Between the second and third planetary stages of a blind motor's gearbox, one part collects the torque of three planets and drives the next three. Zero is the face toward the second stage.

- Second-stage planets: 5 mm wide, 2.5 mm bore, 5.2 mm from the axis at equal angles, 0.1 mm before zero.
- Third-stage planets: 16 teeth, module 0.4, 20 degrees, shift 0.12, tip diameter 7.44 mm, 8 mm wide from 2.6 mm on, also 5.2 mm from the axis.
- The next carrier's face lies at 10.7 mm.
- The surrounding ring's teeth leave 16.2 mm.
- No bearing is provided: the planets must centre the part.
- Torque up to 0.36 Nm in both directions, at about 160 rpm, in grease.
- The third-stage planets are fitted endways over the driving teeth.
- 40,000 a year.

Pins, disc and sun in one piece leave no joint to slip. Metal injection moulding forms all three at once, in 42CrMo4 that is hardened through.

The sun settles the material. It has 9 teeth, with a profile shift of 0.45 to limit undercut, and a core of only 2.76 mm. 0.36 Nm twists that core with 16 × 360 / (π × 2.76³) = 87 MPa, too much for a plastic sun. The teeth run 8.1 mm, the full width of the planets, and stop 0.1 mm before the next carrier. Their free end is coned, so the planets find their mesh.

The three pins are 2.38 mm thick and 5 mm long, and let the planets turn freely. Each takes 360 / (3 × 5.2) = 23 N, 2.6 mm from the disc, which bends it with 45 MPa.

The disc is 2.5 mm thick, with 0.1 mm to the planets on either side. At 15 mm diameter it stays 0.6 mm clear of the ring's teeth, and so the part floats and centres itself between its planets.

The part in build123d (millimetres):

```python
"""Second carrier."""

from math import acos, cos, degrees, pi, radians, sin, tan
from build123d import *

MODULE, PRESSURE_ANGLE, BACKLASH = 0.4, 20, 0.04
SUN_TEETH, PLANET_TEETH, RING_TEETH, PLANETS = 9, 16, 42, 3
SUN = dict(teeth=SUN_TEETH, shift=0.45, tip=2.33, root=1.38, thin=BACKLASH, phase=0)
ORBIT_R = MODULE * (RING_TEETH - PLANET_TEETH) / 2  # the contact ratio between sun and planet is 1.32
TOOTH_LEAD = (0.7, 0.4)  # the teeth's ends are coned by so much in radius and length
PLANET_PIN_D = 2.38
LIGHT_FACE = 5
HEAVY_FACE = 8
END_PLAY = 0.1
DISC_D, DISC_T = 15, (2, 2.5, 4)  # the carriers float clear of the ring's teeth


def polar(r, angle):
    return r * cos(radians(angle)), r * sin(radians(angle))


def half_section(*points, plane=Plane.XZ):
    with BuildSketch(plane) as sketch:
        with BuildLine():
            Polyline(*points, close=True)
        make_face()
    return sketch.sketch


def disc(d, z=0, at=(0, 0), plane=None):
    with BuildSketch(plane or Plane.XY.offset(z)) as sketch:
        with Locations(at):
            Circle(d / 2)
    return sketch.sketch


def gear(teeth, shift, tip, root, thin, phase, z=0):
    """An involute wheel; tip and root are radii, thin is taken off each tooth, phase is in pitches."""
    pitch_r, alpha = MODULE * teeth / 2, radians(PRESSURE_ANGLE)
    base_r = pitch_r * cos(alpha)

    def half_tooth(r):
        roll = acos(min(base_r / r, 1))
        return degrees((MODULE * (pi / 2 + 2 * shift * tan(alpha)) - thin) / (2 * pitch_r) + tan(alpha) - alpha - tan(roll) + roll)

    low = max(root, base_r)
    radii, step = (low, 0.6 * low + 0.4 * tip, tip), 360 / teeth
    foot = step / 2 - (step / 2 - half_tooth(low)) * low / root  # under the base circle, the gaps keep their width
    with BuildSketch(Plane.XY.offset(z)) as sketch:
        with BuildLine():
            for k in range(teeth):
                middle = (k + phase) * step
                for side in (-1, 1):
                    ThreePointArc(*(polar(r, middle + side * half_tooth(r)) for r in radii))
                    if root < low:
                        Line(polar(root, middle + side * foot), polar(low, middle + side * half_tooth(low)))
                ThreePointArc(*(polar(tip, middle + side * half_tooth(tip)) for side in (-1, 0, 1)))
                ThreePointArc(*(polar(root, middle + a) for a in (foot, step / 2, step - foot)))
        make_face()
    return sketch.sketch


def make_teeth(wheel, z0, z1, both_ends=False, draft=0):
    """Teeth from z0 to z1, coned at z1 so that they find their way into mesh."""
    (cut, run), r, way = TOOTH_LEAD, wheel["tip"], 1 if z1 > z0 else -1
    with BuildPart() as teeth:
        extrude(gear(**wheel, z=z0), z1 - z0, taper=draft)
        for z, inward in [(z1, -way), (z0, way)][:1 + both_ends]:
            revolve(half_section((r - cut, z), (r + cut, z), (r + cut, z + inward * 2 * run)), Axis.Z, mode=Mode.SUBTRACT)
    return teeth.part


def make_carrier(stage, face):
    """A disc on z = 0, with the planets' pins under it."""
    r = PLANET_PIN_D / 2
    with BuildPart(mode=Mode.PRIVATE) as pin:
        revolve(half_section((0, 0), (r, 0), (r, 0.3 - face), (r - 0.3, -face), (0, -face)), Axis.Z)
    with BuildPart() as carrier:
        extrude(disc(DISC_D), DISC_T[stage])
        with PolarLocations(ORBIT_R, PLANETS):
            add(pin.part)
    return carrier.part


with BuildPart() as carrier:
    add(make_carrier(1, LIGHT_FACE))
    add(make_teeth(SUN, DISC_T[1], DISC_T[1] + HEAVY_FACE + END_PLAY))

result = carrier.part
```
